A leg lever hangs from a hip drive by a hinge that swings freely sideways. This pin is the hinge's axle.

- Datum: the middle of the hinge, on the pin's axis.
- The drive's tongue is 18 mm wide, centred, with a 6.00 mm hole. The pin must stay fixed in it.
- An M3 set screw in the tongue meets the pin at right angles, 4.5 mm from the middle.
- The lever's fork straddles the tongue and is 30 mm wide outside. The pin may not stand out beyond it.
- The fork runs on two PTFE-lined bushes, 6.02 mm bore and 6 mm long, centred 12.1 mm each side of the middle.
- Load: 107 N along the pin's direction, either way, acting on the lever 268 mm below. The bushes take the resulting moment.
- Rain and sweat. The pin comes out for repair.
- Quantity: 4,000 a year, two per product.

The moment is 107 N x 268 mm = 28.7 Nm, so each bush pushes with 28.7 Nm / 24.2 mm, about 1,185 N. The lined bushes want a hard, smooth journal that does not rust: stainless 420, turned, hardened through to 50 HRC and ground to 5.98 mm. That slips into the tongue by hand and leaves 0.04 mm of play in the bushes.

A groove 3.2 mm wide with a 5 mm floor takes the set screw. It locks the pin endwise, and any burr the screw raises stays below the ground surface, so the pin still draws out.

The groove is the weakest section. If the tongue's pressure rises evenly from its middle, about 5.1 Nm acts there: 5.1 Nm / 10.7 mm³ = 480 MPa, which hardened 420 carries and soft 420 would not.

A 3 mm bore takes out a quarter of the full section's area but only 6 per cent of its bending strength. The pin is 30 mm long, flush with the fork, with 0.4 mm chamfers.

The part in build123d (millimetres):

```python
"""Hinge pin. Hollow, with a groove for the set screw that locks it in the hub's tongue."""

from build123d import *

HINGE_PIN = 6
PIN_FIT = 0.02
PIN_BORE = 3
PIN_GROOVE = (5, 3.2)
SET_SCREW_AT = 4.5
LEVER_W = 30


def outline(points, plane=Plane.XY):
    """A closed outline on a plane; a third number rounds that corner."""
    with BuildSketch(plane) as sketch:
        turn = sum(a[0] * b[1] - a[1] * b[0] for a, b in zip(points, [*points[1:], points[0]]))
        Polygon(*[p[:2] for p in (points if turn > 0 else points[::-1])], align=None)
        for x, y, radius in (p for p in points if len(p) == 3):
            fillet(sketch.vertices().sort_by_distance((x, y, 0))[0], radius)
    return sketch.sketch


def lathed(profile):
    """Half a section, as (radius, height), ready to revolve about Z."""
    return outline(profile, Plane.XZ)


def ring_profile(inner, outer, low, high):
    return [(inner, low), (outer, low), (outer, high), (inner, high)]


PIN_R = (HINGE_PIN - PIN_FIT) / 2
PIN_PROFILE = [(PIN_R - 0.4, LEVER_W / 2), (PIN_R, LEVER_W / 2 - 0.4), (PIN_R, 0.4 - LEVER_W / 2), (PIN_R - 0.4, -LEVER_W / 2)]

floor, width = PIN_GROOVE
with BuildPart() as pin:
    revolve(lathed([(PIN_BORE / 2, LEVER_W / 2), *PIN_PROFILE, (PIN_BORE / 2, -LEVER_W / 2)]), Axis.Z)
    revolve(lathed(ring_profile(floor / 2, HINGE_PIN, SET_SCREW_AT - width / 2, SET_SCREW_AT + width / 2)), Axis.Z, mode=Mode.SUBTRACT)

result = pin.part
```
